As a prosthetic finger closes, this piece pulls its tip round; when the tip is knocked from behind, it must let it fold by moving 5 mm toward the knuckle. It works between two 2.5 mm pins: a fixed anchor pin, the datum, and a pin in the tip 36.3 mm above it when taut. A barrel rocks with it on the anchor pin and has a 2.7 mm slot for it to run in. The barrel's 5.6 mm bore lies parallel, 5 mm to one side, and holds a spring of 5.4 mm outside and 3.6 mm inside diameter. The spring stands on a floor 0.8 mm below the anchor pin and must be held at 22 mm, where it pushes with 23 N. A 3 mm hinge pin comes within 3.7 mm of the line between the pins, near the anchor. The pull is 520 N with the finger straight and 800 N in a fist. Make 400 a year.

A flat link does both jobs if it pulls on the end of a slot. The slot is 2.6 mm wide and gives the anchor pin exactly 5 mm of travel; the other end has a reamed eye.

The hinge pin limits the width. From the 3.7 mm go 1.5 mm for the pin's radius, so a half width of 2 mm leaves 0.2 mm. That makes the slotted end 4 mm wide, with 0.7 mm on each side of the slot. At a thickness of 2.5 mm, which runs in the barrel's slot, 800 N ÷ (2 × 0.7 × 2.5) = 229 MPa. Hard-rolled 301 takes this easily, while soft stainless would be close to yield.

A spur reaches sideways over the spring with its underside 21.2 mm above the anchor, which sets the 22 mm. A nose 2.4 mm wide and 3 mm long keeps the spring centred.

The outline is laser-cut. The slot is then milled, and the eye reamed in a jig that locates in the slot, so the pulling length repeats.

The part in FreeCAD (millimetres):

```python
"""Coupling link."""

import math
import FreeCAD as App
import Part
from FreeCAD import Vector

X = Vector(1, 0, 0)
RUN = 0.03
LINK_PIN = 2.5
MIDDLE_AXIS = (12, 35.8)
TIP_PIN = (-3.9, 3.5)  # from the middle axis, and above it to keep off dead centre
ANCHOR, SLIP, SLIP_SLOT_W = (4.1, 3.2), 5, 2.6  # the coupling link pulls on this pin, and gives way along its slot when the fingertip is knocked
LINK_T = 2.5
LINK_EYE = 2
LINK_STEM = 2.8
SPRING_L = 22
SPRING_Y = 5
SPRING_Z = -0.8
SPUR_BACK, SPUR_T, PILOT_W, PILOT_L = 7.3, 2.5, 2.4, 3


def turned(p, degrees, about=(0, 0)):
    """The point that lies at p from "about" after a turn."""
    c, s = math.cos(math.radians(degrees)), math.sin(math.radians(degrees))
    return about[0] + p[0] * c - p[1] * s, about[1] + p[0] * s + p[1] * c


LINK_L = math.dist(ANCHOR, turned(TIP_PIN, 0, MIDDLE_AXIS))


def line(a, b):
    return Part.makeLine(Vector(0, *a), Vector(0, *b))


def arc(a, b, c):
    return Part.Arc(Vector(0, *a), Vector(0, *b), Vector(0, *c)).toShape()


def slab(wire, thickness):
    """A profile in the YZ plane, thickened evenly to both sides."""
    face = Part.Face(wire)
    face.translate(X * (-thickness / 2))
    return face.extrude(X * thickness)


def outline(corners, thickness):
    """A polygon slab; a third number rounds that corner."""
    points = [Vector(0, c[0], c[1]) for c in corners]
    solid = slab(Part.makePolygon(points + points[:1]), thickness)
    rounded = [(p, c[2]) for p, c in zip(points, corners) if len(c) == 3]
    radius = rounded[0][1]
    edges = [e for e in solid.Edges if any(e.CenterOfMass.distanceToPoint(p) < 0.01 for p, r in rounded)]
    return solid.makeFillet(radius, edges)


def across(width, middle=0):
    return middle - width / 2, middle + width / 2


# the stem runs into both eyes with a fillet
flare = 2.2
half = LINK_STEM / 2
lean = math.degrees(math.acos((half + flare) / (LINK_EYE + flare)))
rise = (LINK_EYE + flare) * math.sin(math.radians(lean))
eye_y, eye_z = turned((LINK_EYE, 0), lean)
mid_y, mid_z = turned((LINK_EYE, 0), lean / 2)
flare_y, flare_z = turned((-flare, 0), lean / 2, (half + flare, rise))


def flank(s):
    """One side of the link, from the bottom up."""
    return [
        line((s * LINK_EYE, 0), (s * LINK_EYE, SLIP)),
        arc((s * LINK_EYE, SLIP), (s * mid_y, SLIP + mid_z), (s * eye_y, SLIP + eye_z)),
        arc((s * eye_y, SLIP + eye_z), (s * flare_y, SLIP + flare_z), (s * half, SLIP + rise)),
        line((s * half, SLIP + rise), (s * half, LINK_L - rise)),
        arc((s * half, LINK_L - rise), (s * flare_y, LINK_L - flare_z), (s * eye_y, LINK_L - eye_z)),
    ]


bottom = arc((-LINK_EYE, 0), (0, -LINK_EYE), (LINK_EYE, 0))
top = arc((eye_y, LINK_L - eye_z), (0, LINK_L + LINK_EYE), (-eye_y, LINK_L - eye_z))
part = slab(Part.Wire([bottom] + flank(1) + [top] + flank(-1)[::-1]), LINK_T)

spur, (near, far) = SPRING_Z + SPRING_L, across(PILOT_W, SPRING_Y)
part = part.fuse(outline([(0, spur), (near, spur), (near, spur - PILOT_L, 1), (far, spur - PILOT_L, 1), (far, spur), (SPUR_BACK, spur), (SPUR_BACK, spur + SPUR_T, 1), (0, spur + SPUR_T)],
                         LINK_T)).removeSplitter()

ease = (SLIP_SLOT_W - LINK_PIN) / 2
r, low, high = SLIP_SLOT_W / 2, ease, SLIP - ease
slot = slab(Part.Wire([
    arc((-r, low), (0, low - r), (r, low)),
    line((r, low), (r, high)),
    arc((r, high), (0, high + r), (-r, high)),
    line((-r, high), (-r, low)),
]), 2 * LINK_T)
bore = Part.makeCylinder((LINK_PIN + RUN) / 2, 2 * LINK_T, Vector(-LINK_T, 0, LINK_L), X)

result = part.cut(slot).cut(bore)
Part.show(result)
```
